A walker's powered leg hangs from a 38 mm steel top rail that runs fore and aft, and this part joins the two. Take the hip's axis as zero, with distances outward from the walker's middle. The rail's axis is at 360 mm, and the part lies against its underside. From below, a flange comes up with four M8 threads at (outward, rearward) 264, 86; 312, 86; 264, 150 and 290, 150. Each hip must be adjustable 10 mm inward. The hip's housing rises past the part: it reaches out to 326 mm and 43 mm to front and rear. Two M4 cable clips sit at 321.5 mm, 62 ahead and 68 behind. A push at the foot brings 166 N·m about the fore-and-aft axis, and the hip drive 107 N·m about the cross axis. 300 a year, indoors.

The load has to get from screws behind the hip to a rail beside it, round a housing that moves up and down. A flat 12 mm plate does this with a bay cut out of it, 98 mm long and open toward the middle. The bay clears the housing by 3 mm outward and at least 5 mm to front and rear.

The plate is laser-cut, since everything in it is a profile except two M4 threads. It is welded along some 140 mm of the rail. Four slots, 9 mm wide with 10 mm of travel, give the inward setting. A short tongue ahead of the bay carries the front cable clip.

The weakest place is the neck between the bay's rear corner and the slanted outer edge, about 40 mm wide. Both moments together make 197 N·m, and 197,000 / (40 × 12² / 6) = 205 MPa. S235 would leave almost nothing, so the plate is S355.

CAD program (CadQuery, mm):

```python
"""Hip shelf. Slotted, so that the hips can be set to the user's width."""

import cadquery as cq

SHELF, SHELF_SLOT = 12, 10
SHELF_OUTLINE = [(300, -74, 8), (368, -74, 14), (368, 60, 14), (296, 170, 14), (242, 170, 10), (242, 50, 8), (329, 50, 6), (329, -48, 6), (300, -48, 8)]  # the hip rises through its bay
SHELF_SCREWS, SHELF_CLIPS = [(264, 86), (312, 86), (264, 150), (290, 150)], [(321.5, -62), (321.5, 68)]
CLEAR = {3: 3.4, 4: 4.5, 5: 5.5, 6: 6.6, 8: 9}  # ISO 273 medium


shelf = cq.Workplane("XY").polyline([(x, y) for x, y, r in SHELF_OUTLINE]).close().extrude(SHELF)
for x, y, r in SHELF_OUTLINE:
    shelf = shelf.edges(cq.selectors.NearestToPointSelector((x, y, SHELF / 2))).fillet(r)

slots = (
    cq.Workplane("XY")
    .pushPoints([(x - SHELF_SLOT / 2, y) for x, y in SHELF_SCREWS])
    .slot2D(SHELF_SLOT + CLEAR[8], CLEAR[8])
    .extrude(SHELF)
)
clips = cq.Workplane("XY").pushPoints(SHELF_CLIPS).circle(4 / 2).extrude(SHELF)

result = shelf.cut(slots).cut(clips)
```
